When the robot is parked, a 20 mm locking bar tethers it at one side. Please design the piece that holds the bar, below an existing shelf plate.

The datum is where the plate's underside meets the hull's upright wall, on the plate's centre line. The plate stands out 64 mm and is 62 mm wide at its outer edge. It has a 22 mm hole, 32 mm out, for a bar from above. Your piece is welded beneath it.

The bar must also pass along the wall, 32 mm out and 16.5 mm down, or enter straight from outside at the same height. Two M5 threads in the wall lie 44 mm either side of centre, 18 mm down. The wall ends 35 mm down.

The pull is up to 300 N away from the wall. Hands and sleeves brush past, in all weathers. Twenty a year.

A strip folded into a box with two feet gives the bar three ways in and needs no joint of its own. It is 2 mm 5052-H32 aluminium, which bends at a 2 mm inside radius and can be welded to the plate.

The box is 62 mm wide, like the plate's edge, and 64 mm deep. At 33 mm high it ends above the wall's lower edge. The front and both legs have 22 mm holes, 1 mm clear round the bar, with 5.5 mm of metal above and below.

The feet turn outward to 104 mm overall, so a key reaches both screws from outside. If the screws alone take 300 N, each foot bends under 150 N about 14 mm from its screw: 150 x 14 / (27.5 x 2² / 6) = 115 MPa, with the screw's hole taken off. That is about 60% of the alloy's H32 yield, but the weld to the plate, 18 mm from the screws, can soften the feet to a yield of about 90 MPa. On the screws alone they would then start to bend at 300 x 90 / 115 = 235 N. The weld has to take the other 65 N, and does so easily: even 20 mm of it with a 1.4 mm throat bears 65 / (20 x 1.4) = 2.3 MPa.

The piece is small enough to tumble, which takes the sharp edges off.

CAD program (CadQuery, mm):

```python
"""Lug box."""

import cadquery as cq

CLEAR = {2: 2.4, 3: 3.4, 4: 4.5, 5: 5.5, 6: 6.6, 8: 9}
BRACKET = 2
PANEL_FOOT_Z = 266
LUG_W = 62
LUG_OUT = 64
LUG_Z = 284
LUG_H = 33
LUG_HOLE = 22
LUG_SCREWS = [(s * 44, PANEL_FOOT_Z - LUG_Z) for s in (1, -1)]

side, half = LUG_W / 2, LUG_W / 2 - 2 * BRACKET
foot = side + BRACKET

box = (
    cq.Workplane("XY")
    .moveTo(0, -LUG_OUT)
    .lineTo(half, -LUG_OUT)
    .tangentArcPoint((side, -LUG_OUT + 2 * BRACKET), relative=False)
    .lineTo(side, -2 * BRACKET)
    .tangentArcPoint((foot, -BRACKET), relative=False)
    .lineTo(foot + 19, -BRACKET)
    .lineTo(foot + 19, 0)
    .lineTo(foot, 0)
    .tangentArcPoint((side - BRACKET, -2 * BRACKET), relative=False)
    .lineTo(side - BRACKET, -LUG_OUT + 2 * BRACKET)
    .tangentArcPoint((half, -LUG_OUT + BRACKET), relative=False)
    .lineTo(0, -LUG_OUT + BRACKET)
    .mirrorY()
    .extrude(-LUG_H)
)

front_hole = (
    cq.Workplane("XZ", origin=(0, -LUG_OUT, -LUG_H / 2))
    .circle(LUG_HOLE / 2)
    .extrude(-BRACKET)
)
side_holes = (
    cq.Workplane("YZ", origin=(0, -LUG_OUT / 2, -LUG_H / 2))
    .circle(LUG_HOLE / 2)
    .extrude(LUG_W / 2, both=True)
)
screw_holes = (
    cq.Workplane("XZ")
    .pushPoints(LUG_SCREWS)
    .circle(CLEAR[5] / 2)
    .extrude(BRACKET)
)

result = box.cut(front_hole).cut(side_holes).cut(screw_holes)
```
